Carries the controls and sockets at the back of a hired-out robot.

- Datum: floor under the robot's middle; x forward, y left, z up; mm. Controls as (y, z).
- 22 mm: stop button (0, 186) and main switch (0, 62), both keyed against turning; data (36, 120), (0, 120); power (±40, 62).
- 16 mm: buttons (36, 150), (0, 150), (−36, 150); socket (−36, 120); key switch with 14 mm flats (−28, 90).
- The stop button stands 25 out from its panel. It may pass the payload plate's edge, x −294, by 10 at most.
- Fixed by M4 screws at x −261, y ±35: up through the floor, top z 30, and down through the top frame, underside z 233. No room for loose nuts.
- Hood: inner face x −289.5, opening 116 wide; keep 3 clear.
- Load: a 200 N hand blow on the stop button. 200 a year.

Hands hit this panel, so it is 2 mm DC01, laser-cut, bent and powder-coated.

Its face lies at x −274, in a shallow recess. The sockets are sheltered there, while the stop button stands 5 mm beyond the payload plate and can be found by feel.

Top and bottom lips, 22 mm deep, turn forward and lie against frame and floor. Each has two pressed-in M4 nuts, so the screws need one tool. The sides turn backwards towards the hood and end 3 mm short of it. They narrow the gap beside the opening and stiffen the face.

With those sides the section at the stop button is about 230 mm³, its hole deducted. A 200 N blow 47 mm below the top lip bends the panel by 200 × 47 × 156/203 = 7.2 N m, or 31 MPa.

Stop button and main switch have keyway notches, and the key switch a hole with flats, so none can twist loose.

The part in CadQuery (millimetres):

```python
"""Rear panel."""

import cadquery as cq

SIDES = (1, -1)  # left, right


def pairs(*points):
    """Each point, and its mirror image on the right."""
    return [(x, s * y) for x, y in points for s in SIDES]


CLINCH = {3: (4.2, 6.3, 1.5), 4: (5.4, 7.9, 2)}  # hole, body, height
TOP_Z = 243
PLATE_T = 4
PLATE_Z = TOP_Z - PLATE_T
HOOD_L = 582
SHEET = 1.5
THICK_SHEET = 2  # panels that hands work on
HOOD_GAP = 3
FRONT_X = HOOD_L / 2
IN_X = FRONT_X - SHEET
SKIRT_Z = 30
DECK_T = 6
TOP_FRAME_Z = PLATE_Z - DECK_T
RECESS_X, RECESS_W, RECESS_LIP, RECESS_SCREWS = -274, 124, 22, pairs((-261, 35))  # the stop button stands 5 proud of the payload plate
STOP_AT, RELEASE_AT, BUTTONS_AT, LOOP_AT = (0, 186), (-28, 90), [(36, 150), (0, 150), (-36, 150)], (-36, 120)
LAN_AT, USB_AT, SWITCH_AT, CHARGE_AT, OUTLET_AT = (36, 120), (0, 120), (0, 62), (-40, 62), (40, 62)
HOLES_22, HOLES_16 = [STOP_AT, LAN_AT, USB_AT, CHARGE_AT, OUTLET_AT, SWITCH_AT], [*BUTTONS_AT, LOOP_AT]
NOTCH_W, NOTCH_TO = 3.2, 12.95  # keyway of a 22.3 hole, IEC 60947-5-1
LOCK_FLATS = 14  # they keep the key switch from turning


def block(x0, x1, width, z0, z1):
    """A box from x0 to x1 and z0 to z1, centred across the robot."""
    return cq.Workplane("XY", origin=(x0, 0, z0)).box(x1 - x0, width, z1 - z0, centered=(False, True, False))


def lock_outline(at, play, depth):
    plane = cq.Workplane("YZ", origin=(RECESS_X, 0, 0)).center(*at)
    flats = plane.rect(LOCK_FLATS + play, 20).extrude(depth)
    return plane.circle((16 + play) / 2).extrude(depth).intersect(flats)


t = THICK_SHEET
mouth, back, lip, y, relief = HOOD_GAP - IN_X, RECESS_X + t, RECESS_X + RECESS_LIP, RECESS_W / 2, 2 * t + 1

# top and bottom flanges, bent forward
width = 2 * (y - relief)
panel = (
    block(RECESS_X, lip, width, SKIRT_Z, TOP_FRAME_Z)
    .edges("|Y and <X")
    .fillet(2 * t)
    .cut(block(back, lip, width, SKIRT_Z + t, TOP_FRAME_Z - t).edges("|Y and <X").fillet(t))
)

# side flanges, bent back to the hood
z0, z1 = SKIRT_Z + relief, TOP_FRAME_Z - relief
sides = (
    block(mouth, back, 2 * y, z0, z1)
    .edges("|Z and >X")
    .fillet(2 * t)
    .cut(block(mouth, RECESS_X, 2 * (y - t), z0, z1).edges("|Z and >X").fillet(t))
)
panel = panel.union(sides)

# holes for the controls and sockets
web = cq.Workplane("YZ", origin=(RECESS_X, 0, 0))
notches = [(at[0], at[1] + NOTCH_TO / 2) for at in (STOP_AT, SWITCH_AT)]
panel = (
    panel.cut(web.pushPoints(HOLES_22).circle(22.3 / 2).extrude(t))
    .cut(web.pushPoints(HOLES_16).circle(16.2 / 2).extrude(t))
    .cut(web.pushPoints(notches).rect(NOTCH_W, NOTCH_TO).extrude(t))
    .cut(lock_outline(RELEASE_AT, 0.2, t))
)

# screw holes through both flanges
panel = panel.cut(cq.Workplane("XY").pushPoints(RECESS_SCREWS).circle(CLINCH[4][0] / 2).extrude(TOP_FRAME_Z))

result = panel
```
